- Ties together the two sides of a frame that hangs on wall bars, and carries the user's back pad.
- It fits between two 38.1 mm square uprights whose inner faces are 481.9 mm apart; it joins both at their top ends.
- Datum: the uprights' rear faces. A rung slides past directly behind them, so nothing may stand out there.
- Two 38.1 mm wide pad brackets join its front face, 100 mm either side of the middle, flush with its underside.
- The user's back pushes with 400 N, shared by the brackets.
- Its ends are closed once it is in the frame.
- 3,000 a year, indoors.

With 200 N at each bracket, 141 mm from the nearer upright, bending is only 28 N m. Strength therefore doesn't choose the section; the joints do. Square tube of 38.1 mm has the uprights' own depth, so its front and rear faces come flush with theirs, and the rung passes freely once the rear seams are dressed flat. With a 2.5 mm wall in S355 the stress is about 7 MPa.

The tube is sawn square to 481.9 mm, the distance between the uprights, and needs no end preparation before welding.

Welding both ends shuts the air in, and it would blow through the last of the seam as it heats. One 5 mm hole at mid-length, in the top wall, lets it out. Powder coating follows after welding.

The model, in FreeCAD:

```python
"""Crossmember. A small hole in its top lets the air out while it is welded.

Drawn on end, along z from z = 0 and centred on the z axis: its top faces +Y,
and its rear face, flush with the uprights' rear faces, is at x = TUBE / 2.
"""

import FreeCAD as App
import Part
from FreeCAD import Vector

TUBE = 38.1
WALL = 2.5  # as in the uprights; the push of the user's back needs far less
BORE_R = 0.5
SPAN = 520  # between the centres of the two sides
CROSSMEMBER = SPAN - TUBE
VENT = 5


def rounded_bar(width, depth, length, radius):
    """Bar along z, centred on the z axis, with its long edges rounded."""
    bar = Part.makeBox(width, depth, length, Vector(-width / 2, -depth / 2, 0))
    long_edges = [
        e for e in bar.Edges
        if abs(e.Vertexes[0].Z - e.Vertexes[1].Z) > length / 2
    ]
    return bar.makeFillet(radius, long_edges)


def box_tube(depth, length, wall=WALL):
    """Frame tube along z."""
    bore = rounded_bar(TUBE - 2 * wall, depth - 2 * wall, length, BORE_R)
    return rounded_bar(TUBE, depth, length, wall + BORE_R).cut(bore)


vent = Part.makeCylinder(
    VENT / 2, TUBE, Vector(0, 0, CROSSMEMBER / 2), Vector(0, 1, 0)
)

result = box_tube(TUBE, CROSSMEMBER).cut(vent)
Part.show(result)
```
